- Last gear of a robot's track drive, fixed on the end of the drive axle.
- Datum: inner face of the drive wheel, measured toward the hull along the axle.
- Axle: 20 mm, ends at 16.5 mm, M5 thread in its end. A 6 × 6 key runs from the wheel to 14 mm.
- Mating gear: module 2, 33 teeth, 20 degrees, 53 mm away, teeth from 10.5 to 20.5 mm.
- A 25 mm end washer, 3.5 mm thick, clamps gear and wheel together. The case's floor is at 22 mm.
- A seal collar with a 30.15 mm bore is glued on from 0 to 9 mm.
- The gear enters its closed case through a 47 mm hole.
- 15 N m lasting, 31 N m when the brake grabs, up to 115 rpm, in grease.
- Quantity: 120 a year.

Centres of 53 mm with a 33-tooth partner leave 20 teeth. That makes the gear 44 mm over its tips, so it passes the 47 mm hole and the case can stay shut while the track frame goes on.

When the brake grabs, the teeth carry 31 / 0.020 = 1,550 N on a 10 mm face. I hob them in 16MnCr5 and case-harden them, because they must last in one fill of grease.

A 30 mm hub carries the seal collar and reaches back to the wheel, so the end screw clamps wheel and gear in one stack. The washer sinks into a recess 3.5 mm deep and ends flush with the teeth, 1.5 mm from the case's floor. Its bottom lies 0.5 mm beyond the axle's end, so the washer presses on the gear and not on the axle. Between the recess and the tooth roots 4.7 mm of steel remain.

The part in build123d (millimetres):

```python
"""Axle gear. z = 0 is its toothed end, 20.5 mm from the drive wheel's inner face, and z runs toward the wheel."""

from collections import namedtuple
from math import acos, cos, degrees, hypot, pi, radians, sin, tan
from build123d import *

LEAD_IN = 0.5
KEY_DEPTH = {2: 1.2, 3: 1.8, 5: 3, 6: 3.5, 7: 4}  # DIN 6885 seats, by the key's height
HULL_HALF = 103
TRACK_Y = 182
FLANGE_IN = 53
FINAL_MODULE = 2
FINAL_TEETH = (20, 33)
FINAL_FACE = 10
DRIVE_CASE_H = 17
DRIVE_FLOOR = 4
GEAR_Z = (DRIVE_CASE_H + DRIVE_FLOOR - FINAL_FACE) / 2  # from the hull's side
GEAR_WASHER_D, GEAR_WASHER_T = 25, 3.5  # GN 184
GEAR_HUB_D = 30
DRIVE_END = TRACK_Y - HULL_HALF - GEAR_Z - GEAR_WASHER_T
CUT = Mode.SUBTRACT


def polar(r, angle, about=(0, 0)):
    return about[0] + r * cos(radians(angle)), about[1] + r * sin(radians(angle))


def block(x0, x1, y0, y1, z0, z1, r=0, mode=Mode.ADD, plane=Plane.XY):
    with BuildSketch(plane.offset(z0)) as base:
        with Locations(((x0 + x1) / 2, (y0 + y1) / 2)):
            RectangleRounded(x1 - x0, y1 - y0, r) if r else Rectangle(x1 - x0, y1 - y0)
    extrude(base.sketch, z1 - z0, dir=plane.z_dir, mode=mode)


def prism(face, z0, z1, mode=Mode.ADD, plane=Plane.XY):
    extrude(plane.offset(z0) * face, z1 - z0, dir=plane.z_dir, mode=mode)


def key_top(d, height):
    return d / 2 + height - KEY_DEPTH[height]


def keyway_top(d, height):
    return key_top(d, height) + 0.3


def keyway(d, width, height, z0, z1):
    block(0, keyway_top(d, height), -width / 2, width / 2, z0, z1, mode=CUT)


def outline(corners, r=0):
    face = Face(Wire.make_polygon(corners))
    return face.fillet_2d(r, face.vertices()) if r else face


def chamfered(profile):
    """The corners (r, z) of a turned profile; a third number chamfers that corner."""
    corners = []
    for before, here, after in zip(profile[-1:] + profile, profile, profile[1:] + profile[:1]):
        for other in (before, after) if len(here) == 3 else ():
            f = here[2] / hypot(other[0] - here[0], other[1] - here[1])
            corners.append((here[0] + f * (other[0] - here[0]), here[1] + f * (other[1] - here[1])))
        corners += [here] if len(here) == 2 else []
    return corners


def turned(profile):
    revolve(Plane.XZ * outline(chamfered(profile)), Axis.Z)


def backlash(module):
    return 0.1 * module


def gear_face(module, teeth, helix=0):
    """Involute teeth of 20 degrees, one of them on +X."""
    pitch = module * teeth / 2 / cos(radians(helix))
    base, root, tip = pitch * cos(radians(20)), pitch - 1.25 * module, pitch + module

    def half(r):
        roll = acos(min(base / r, 1))
        return degrees(pi / 2 / teeth - backlash(module) / 2 / pitch + tan(radians(20)) - radians(20) - tan(roll) + roll)

    edges = []
    for k in range(teeth):
        a, b = 360 * k / teeth, 360 * (k + 1) / teeth
        edges += [Edge.make_three_point_arc(*(polar(r, a - half(r)) for r in (root, pitch, tip))),
                  Edge.make_line(polar(tip, a - half(tip)), polar(tip, a + half(tip))),
                  Edge.make_three_point_arc(*(polar(r, a + half(r)) for r in (tip, pitch, root))),
                  Edge.make_line(polar(root, a + half(root)), polar(root, b - half(root)))]
    return Face(Wire(edges))


def cut_teeth(module, teeth, z0, z1):
    prism(Face(Wire.make_circle(module * (teeth / 2 + 2)), [gear_face(module, teeth).outer_wire()]), z0, z1, CUT)


KeyedGear = namedtuple("KeyedGear", "bore key length")
AXLE_GEAR = KeyedGear(20, 6, DRIVE_END + GEAR_WASHER_T - FLANGE_IN)


def tip_r(module, teeth):
    return module * (teeth / 2 + 1)


def keyed_gear_profile(g, stock=0):
    bore, length = g.bore - 2 * stock, g.length
    tip, recess = tip_r(FINAL_MODULE, FINAL_TEETH[0]), GEAR_WASHER_D / 2 + 0.3
    return [(bore / 2, GEAR_WASHER_T), (recess, GEAR_WASHER_T), (recess, 0), (tip, 0, LEAD_IN), (tip, FINAL_FACE, LEAD_IN), (GEAR_HUB_D / 2, FINAL_FACE),
            (GEAR_HUB_D / 2, length, 0.3), (bore / 2, length, LEAD_IN)]


g = AXLE_GEAR

with BuildPart() as gear:
    turned(keyed_gear_profile(g))
    cut_teeth(FINAL_MODULE, FINAL_TEETH[0], 0, FINAL_FACE)
    keyway(g.bore, g.key, g.key, 0, g.length)

result = gear.part
```
